Hot gas from a lantern's globe leaves through this part, which also holds the glass down. Take as zero the level where it rests on the globe's shoulder. The glass neck, 64.8 mm in diameter, stands 6 mm higher and must stay guided while the globe rises 20 mm and leans up to 4 degrees. The part slides in a 55.2 mm sleeve from 39.3 to 72 mm up, and in a 50.6 mm hole at 77 mm. A spring, 54 mm outside and 50.8 inside, pushes down on it with 8 to 12 N and must be 37 mm long when the globe is down; its upper end bears at 77 mm. A flat cap plate, 68 mm across and 0.35 mm thick, closes the top at 94 mm, so the gas has to leave sideways below it. The plate is held through four evenly spaced slots, 5.3 x 0.7 mm, centred 24.8 mm from the axis. Pulled up by hand with as much as 40 N, the part must stop against the sleeve after 26.5 to 30 mm, so that the globe can tip out under it. It runs at about 150 °C outdoors. We need 500,000 a year.

The two guides and the spring call for a stepped tube, which I draw as one deep cup from 0.35 mm DC01 steel, in four stages with an anneal. Heat-resistant paint protects it.

The flue is 50 mm across, with 0.3 mm a side in the upper hole. At 39.7 mm it steps out to 54.4 mm, which runs in the sleeve with 0.4 mm a side. The step is the spring's seat and sets its 37 mm length.

Below the sleeve the wall flares to about 70 mm. The flare covers the glass neck and meets the sleeve after 26.8 mm of travel, so it is also the stop. The bottom edge turns in to a 66 mm opening, 0.6 mm a side round the neck, which guides the glass yet lets it lean.

Four windows, about 25 x 9 mm, let the gas out under the cap plate. Four 5 mm tabs fold over that plate. Ten 5 mm holes ring the lower body.

The part in CadQuery (millimetres):

```python
"""Chimney. Heights count from the lantern's floor; the brief's zero is at 141.3 (LIP_Z)."""

import math
import cadquery as cq

T = 0.35  # sheet
FLUE_R = 25
CHIMNEY_R = 27.2
FLUE_TOP, SPRING_SEAT, LIP_R, LIP_Z, BEAD_R = 235.65, 181, 33, 141.3, 35.2
CHIMNEY = [(FLUE_R, FLUE_TOP), (FLUE_R, SPRING_SEAT, 0.5), (CHIMNEY_R, SPRING_SEAT, 0.85), (CHIMNEY_R, 154, 1.5),
           (33.5, 149.3, 1.5), (34, 144.3, 1.5), (BEAD_R, 143, 1), (BEAD_R, LIP_Z, 0.7), (LIP_R, LIP_Z)]
WINDOW_Z, WINDOW = 228.5, [(1.1, 3.6, 5), (3.1, 3, 4), (4.5, 1.9, 1), (4.5, -1)]  # half a notch across the wall: height, depth
AIR_HOLES, AIR_HOLE_Z, AIR_HOLE_D, AIR_HOLE_TURN = 10, 162.3, 5, 6
TABS, TAB_W, TAB_L = 4, 5, 3


def beside(profile, by):
    """The profile that runs parallel to this one, `by` to its right."""
    ways = [(cq.Vector(*b[:2]) - cq.Vector(*a[:2])).normalized() for a, b in zip(profile, profile[1:])]
    result = []
    for (u, v, *radius), a, b in zip(profile, [ways[0], *ways], [*ways, ways[-1]]):
        shift = (a + b).cross(cq.Vector(0, 0, 1)) * (by / (1 + a.dot(b)))
        result.append((u + shift.x, v + shift.y, *(r + by * math.copysign(1, a.cross(b).z) for r in radius)))
    return result


def outline(points):
    """A polygon with its corners rounded, drawn from a sharp first corner."""
    corners = [cq.Vector(*p[:2]) for p in points]
    shape = cq.Workplane("XZ").moveTo(corners[0].x, corners[0].y)
    for before, corner, after, point in zip(corners, corners[1:], [*corners[2:], corners[0]], points[1:]):
        if point[2:]:
            a, b = (corner - before).normalized(), (after - corner).normalized()
            reach = point[2] * math.tan(a.getAngle(b) / 2)
            start, end = corner - a * reach, corner + b * reach
            shape = shape.lineTo(start.x, start.y).tangentArcPoint((end.x, end.y), relative=False)
        else:
            shape = shape.lineTo(corner.x, corner.y)
    return shape.close()


def wall(profile, thickness=T):
    """The section of a sheet that follows a profile."""
    return outline(profile + beside(profile, thickness)[::-1])


def turned(body, angle):
    """The body turned about the chimney's axis."""
    return body.rotate((0, 0, 0), (0, 0, 1), angle)


chimney = wall(CHIMNEY).revolve(360, (0, 0, 0), (0, 1, 0))

over, span = FLUE_TOP + 2 * T, math.degrees(TAB_W / FLUE_R)
tab = wall([(FLUE_R - TAB_L, over), (FLUE_R, over, 0.5), (FLUE_R, FLUE_TOP)]).revolve(span, (0, 0, 0), (0, 1, 0))
for k in range(TABS):
    chimney = chimney.union(turned(tab, (k + 0.5) * 360 / TABS - span / 2))

notch = [*[(-z, *rest) for z, *rest in WINDOW[::-1]], *WINDOW]
window = outline([(FLUE_R - depth, WINDOW_Z + z, *r) for z, depth, *r in notch]).extrude(FLUE_R, both=True)
for angle in (0, 90, 180, 270):
    chimney = chimney.cut(turned(window, angle))

air_hole = cq.Workplane("XZ").center(0, AIR_HOLE_Z).circle(AIR_HOLE_D / 2).extrude(BEAD_R)
for k in range(AIR_HOLES):
    chimney = chimney.cut(turned(air_hole, AIR_HOLE_TURN + k * 360 / AIR_HOLES))

result = chimney
```
